- Wrist housing of a 4 kg robot. Datum: wrist centre, where bend axis J5 (y, left) crosses tool axis J6 (x, forward).
- Swings in a fork 62 wide; behind the centre stay within 60 mm radius.
- Left: a J5 reducer ring, 50 across, seated at y 12.5, six M3 screws on a 44 circle; bearing 40 × 52 × 7 from y 19; seal 52 × 4 ending at y 30.
- Right: bearing 20 × 32 × 7 from y −19; seal 32 × 4 ending at y −30.
- Centre: two mitre gears, about 17 across, hubs 14, backs 17.5 from the centre.
- Front: two input bearings, 19 across, between x 19 and 39; a J6 reducer 54 across, flange seated at x 39, eight M2.5 screws on a 48 circle; seal 55 × 4. The 60 mm tool flange begins at x 60.
- Top left: a zero mark for J5, 3.4 wide at x 0, in line with the fork's.
- Peak torque 16 N m on J5, 8.3 on J6. Greased inside.
- 800 a year.

Two round bodies crossing at a right angle, hollow from three sides, make a compact sand casting in A356. All precision comes from machining, with the seats on both axes bored to the one datum, since the mitre gears only run well if the axes truly cross.

The barrel is 60 mm long, 1 mm clear of the fork at each side, and 62 across. That leaves 5 mm of wall round the larger bearing, and 3.4 mm under the zero mark. Each J5 bearing and its seal share one bore, so a single cut keeps them in line. These bearings' outer rings are pressed in, because the housing turns under the load.

The nose is 60 mm across, to match the tool flange, and ends at x 59.5, half a millimetre short of it. Round the 55 mm seal the wall is down to 2.5 mm; the torque goes instead into the reducer's seat at x 39. On J5 each M3 screw carries 16 / (6 × 0.022) = 121 N.

The model, in build123d:

```python
"""Arm 5 wrist body."""

import math
from functools import cache, partial
from typing import NamedTuple
from build123d import *

STOCK = 2
LEAD_IN = 0.4
PRESS = 0.01
SLIP = 0.01
MARK_W, MARK_DEPTH = 3.4, 1.2  # the grooves that line up at a joint's zero
PITCH = {2.5: 0.45, 3: 0.5, 4: 0.7, 5: 0.8, 6: 1, 8: 1.25}
BEARINGS = {"686": (6, 13, 5), "626": (6, 19, 6), "698": (8, 19, 6), "6800": (10, 19, 5), "6901": (12, 24, 6), "6804": (20, 32, 7), "6805": (25, 37, 7),
            "6806": (30, 42, 7), "6807": (35, 47, 7), "6808": (40, 52, 7), "6810": (50, 65, 7)}
CENTRE = [(0, 0)]


def polar(radius, angle, centre=(0, 0)):
    return centre[0] + radius * math.cos(math.radians(angle)), centre[1] + radius * math.sin(math.radians(angle))


def bolt_circle(d, count, centre=(0, 0)):
    return [polar(d / 2, 360 * (k + 0.5) / count, centre) for k in range(count)]


def both(half):
    """Spots or corners, and their mirror images across the first axis."""
    return [*half, *((a, -b, *rest) for a, b, *rest in half[::-1] if b)]


def rounded(corners):
    """An outline from corners (a, b, radius), anticlockwise. An outline lists the circles that it wraps; a hollow one has a negative radius."""
    circles = []
    for before, (a, b, r), after in zip(corners[-1:] + corners[:-1], corners, corners[1:] + corners[:1]):
        come, go = math.atan2(b - before[1], a - before[0]), math.atan2(after[1] - b, after[0] - a)
        turn = (go - come + math.pi) % (2 * math.pi) - math.pi
        r = math.copysign(r, turn)
        circle = (*polar(r / math.cos(turn / 2), math.degrees(come + turn / 2) + 90, (a, b)), r)
        if all(math.dist(circle, other) > 1e-6 for other in circles):
            circles.append(circle)
    return circles


def oblong(a0, a1, b0, b1, r=0):
    return rounded([(a0, b0, r), (a1, b0, r), (a1, b1, r), (a0, b1, r)])


def wire(outline, inset=0):
    """The lines and arcs of an outline."""
    if len(outline) == 1:
        return Wire.make_circle(outline[0][2] - inset, Plane((*outline[0][:2], 0)))
    pairs = list(zip(outline, outline[1:] + outline[:1]))
    normals = [math.degrees(math.atan2(q[1] - p[1], q[0] - p[0]) - math.acos((p[2] - q[2]) / math.dist(p[:2], q[:2]))) for p, q in pairs]
    edges = []
    for (p, q), start, end in zip(pairs, normals[-1:] + normals[:-1], normals):
        r = p[2] - inset
        sweep = (end - start) % 360 if p[2] > 0 else -((start - end) % 360)
        if r:
            edges.append(Edge.make_three_point_arc(*(polar(r, start + sweep * f, p) for f in (0, 0.5, 1))))
        edges.append(Edge.make_line(polar(r, end, p), polar(q[2] - inset, end, q)))
    return Wire(edges)


class Side(NamedTuple):
    """A face of a piece. Spots on it are the piece's other two coordinates."""
    plane: Plane
    sign: int

    @property
    def way(self):
        return self.plane.z_dir * self.sign

    def lifted(self, height):
        return Side(self.plane.offset(height * self.sign), self.sign)

    def at(self, spot):
        return self.plane.from_local_coords((*spot[:2], 0))

    def frame(self, spot=(0, 0), heading=0):
        return Location(Plane(self.at(spot), self.at(polar(1, heading)) - self.plane.origin, self.way))


def side(way, level):
    plane = {"X": Plane.YZ.offset(level), "Y": Plane.XZ.offset(-level), "Z": Plane.XY.offset(level)}[way[1]]
    return Side(plane, 1 if way in ("+X", "-Y", "+Z") else -1)


def prism(axis, outline, *levels):
    """A solid along an axis through levels; (level, inset) draws the outline in, for draft or a bevel."""
    levels = [v if isinstance(v, tuple) else (v, 0) for v in levels]
    wires = [side("+" + axis, level).plane * wire(outline, inset) for level, inset in levels]
    if len(levels) == 2 and levels[0][1] == levels[1][1]:
        return Solid.extrude(Face(wires[0]), side("+" + axis, 0).way * (levels[1][0] - levels[0][0]))
    return Solid.make_loft(wires, ruled=True)


def eased(solid, axis, radius, ends=(0, -1)):
    """A prism with the edges of its ends rounded."""
    faces = solid.faces().filter_by(getattr(Axis, axis)).sort_by(getattr(Axis, axis))
    return solid.fillet(radius, [edge for end in ends for edge in faces[end].edges()])


def revolved(profile, frame=Location()):
    """A solid of revolution from (radius, height) corners."""
    return frame * Solid.revolve(Face(Wire.make_polygon([(r, 0, z) for r, z in profile])), 360, Axis.Z)


class Cut(NamedTuple):
    """Holes run down from their side by depth. Spot faces, bores, seats, spigots, pockets and faces have their floor on it and clear depth above."""
    kind: str
    name: str
    side: Side
    spots: list  # of a pocket or face: its outline
    size: float  # diameter or thread; of a spigot: its own and the cleared diameter; of a pocket or face: the cutter
    depth: float


drill, tap, ream, spot_face, bore, seat, spigot, pocket, face = (partial(Cut, kind) for kind in ("drill", "tap", "ream", "spot", "bore", "seat", "spigot", "pocket", "face"))
POINT = math.tan(math.radians(20))  # of a 140 degree drill


def press_seat(bearing):
    return BEARINGS[bearing][1] - PRESS


def slip_seat(bearing):
    return BEARINGS[bearing][1] + SLIP


def pilot(cut):
    """Diameter and full depth of the drill that makes or starts a hole."""
    if cut.kind == "tap":
        return round(cut.size - PITCH[cut.size], 2), cut.depth + 2 * PITCH[cut.size]
    return (cut.size - 0.2, cut.depth + 1) if cut.kind == "ream" else (cut.size, cut.depth)


def removed(cut):
    if cut.kind in ("pocket", "face"):
        return [Solid.extrude(Face(cut.side.plane * wire(cut.spots)), cut.side.way * cut.depth)]
    if cut.kind == "spigot":
        inner, outer = (d / 2 for d in cut.size)
        profile = [(inner, 0), (outer, 0), (outer, cut.depth), (inner, cut.depth)]
    elif cut.kind in ("spot", "bore", "seat"):
        r = cut.size / 2
        mouth = [(r, cut.depth - LEAD_IN), (r + LEAD_IN, cut.depth)] if cut.kind == "seat" else [(r, cut.depth)]
        profile = [(0, 0), (r, 0), *mouth, (0, cut.depth)]
    else:
        r, (d, deep) = cut.size / 2, pilot(cut)
        below = [] if cut.kind == "drill" else [(d / 2, -cut.depth), (d / 2, -deep)]
        profile = [(0, 0), (r, 0), (r, -cut.depth), *below, (0, -deep - POINT * d / 2)]
    return [revolved(profile, cut.side.frame(spot)) for spot in cut.spots]


def machine(cuts):
    """Takes the features out of the part that is being built."""
    for cut in cuts:
        add(removed(cut), mode=Mode.SUBTRACT)


class Reducer(NamedTuple):
    """An open strain wave unit. The circular spline's face is z = 0, the flexspline's flange z = length."""
    size: int
    ratio: int
    od: float
    length: float
    spline_d: float
    spline_w: float
    pitch_d: float
    opening: float
    m: float
    flange_holes: list
    spline_holes: list
    o_ring: tuple
    flange_ring: tuple
    grams: int

    @property
    def heads(self):  # where the flange screws bear
        return self.spline_w + 1


SIZE_11 = Reducer(11, 50, 54, 15, 40, 4.5, 28, 16, 2.5, bolt_circle(48, 8), bolt_circle(35, 8), (30, 0.6), (22, 1), 150)
CUP_SET_OD = 50
CUP_SET_SPLINE_HOLES = bolt_circle(44, 6)
WRIST_R = 31
WRIST_HALF, NOSE_D, NOSE_START, NOSE_END = 30, 60, 32, 59.5
BAND_Y, BAND_STEP = 12, 1  # the barrel is a step thinner between its two bands
J5_SEAT = 12.5
J5_BEARING_Y = 19
J6_SEAT, J6_SEAL = 54, (45, 55, 4)
J6_FLANGE_X = J6_SEAT - SIZE_11.length
J6_BEARINGS, J6_END_PLAY = (19, J6_FLANGE_X - 6), 0.05  # they lie between a shoulder and the flexspline


@cache
def wrist_skin():
    end, nose = WRIST_HALF + STOCK, NOSE_D / 2 + 1.5
    with BuildPart() as skin:
        add(revolved(both([(WRIST_R - BAND_STEP, BAND_Y - BAND_STEP), (WRIST_R, BAND_Y), (WRIST_R, end), (0, end)]), side("+Y", 0).frame(heading=180)))
        add(revolved([(0, 0), (25, 0), (25, NOSE_START - 4), (nose, NOSE_START + 1.5), (nose, NOSE_END + STOCK), (0, NOSE_END + STOCK)], side("+X", 0).frame()))
    return skin.part


def wrist_room():
    r = SIZE_11.od / 2 - STOCK
    return [eased(prism("Y", [(0, 0, CUP_SET_OD / 2 - STOCK)], J5_SEAT + STOCK, WRIST_HALF + 5), "Y", 3, [0]), eased(prism("Y", [(0, 0, 11)], -WRIST_HALF - 5, 7.5), "Y", 3, [-1]),
            eased(prism("X", [(0, 0, r)], J6_FLANGE_X + STOCK, NOSE_END + 5), "X", 3, [0])]


WRIST_CUTS = [
    face("reducer side", side("+Y", WRIST_HALF), oblong(-33, 64, -33, 33), 40, STOCK + 1),
    seat("J5 bearing and seal", side("+Y", J5_BEARING_Y), CENTRE, press_seat("6808"), WRIST_HALF - J5_BEARING_Y),
    seat("J5 circular spline", side("+Y", J5_SEAT), CENTRE, CUP_SET_OD + 0.02, J5_BEARING_Y - J5_SEAT),
    tap("J5 spline screws", side("+Y", J5_SEAT), CUP_SET_SPLINE_HOLES, 3, 6.3),
    face("trunnion side", side("-Y", -WRIST_HALF), oblong(-33, 64, -33, 33), 40, STOCK + 1),
    seat("trunnion bearing and seal", side("-Y", -J5_BEARING_Y), CENTRE, press_seat("6804"), WRIST_HALF - J5_BEARING_Y),
    bore("gear room", side("-Y", 9.5), CENTRE, 26, 9.5 + J5_BEARING_Y),
    face("nose end", side("+X", NOSE_END), oblong(-33, 33, -33, 33), 40, STOCK + 1),
    spigot("nose", side("+X", NOSE_START), CENTRE, (NOSE_D, NOSE_D + 6), NOSE_END - NOSE_START),
    seat("J6 seal", side("+X", NOSE_END - J6_SEAL[2]), CENTRE, J6_SEAL[1], J6_SEAL[2]),
    seat("J6 reducer", side("+X", J6_FLANGE_X), CENTRE, SIZE_11.od + 0.02, NOSE_END - J6_SEAL[2] - J6_FLANGE_X + 0.3),
    drill("gear passage", side("+X", J6_FLANGE_X), CENTRE, 17.5, J6_FLANGE_X - 8),
    seat("J6 input bearings", side("+X", J6_BEARINGS[0] - J6_END_PLAY), CENTRE, slip_seat("626"), J6_FLANGE_X - J6_BEARINGS[0] + J6_END_PLAY),
    tap("J6 flexspline screws", side("+X", J6_FLANGE_X), SIZE_11.flange_holes, 2.5, 5.2),
    pocket("zero mark", side("+Z", WRIST_R - MARK_DEPTH - 0.4), [(0, 6, MARK_W / 2), (0, WRIST_HALF + 2, MARK_W / 2)], 3, 2)]
skin = wrist_skin()
room = wrist_room()
cuts = WRIST_CUTS

with BuildPart() as piece:
    add(skin)
    if room:
        add(room, mode=Mode.SUBTRACT)
    machine(cuts)

result = piece.part
```
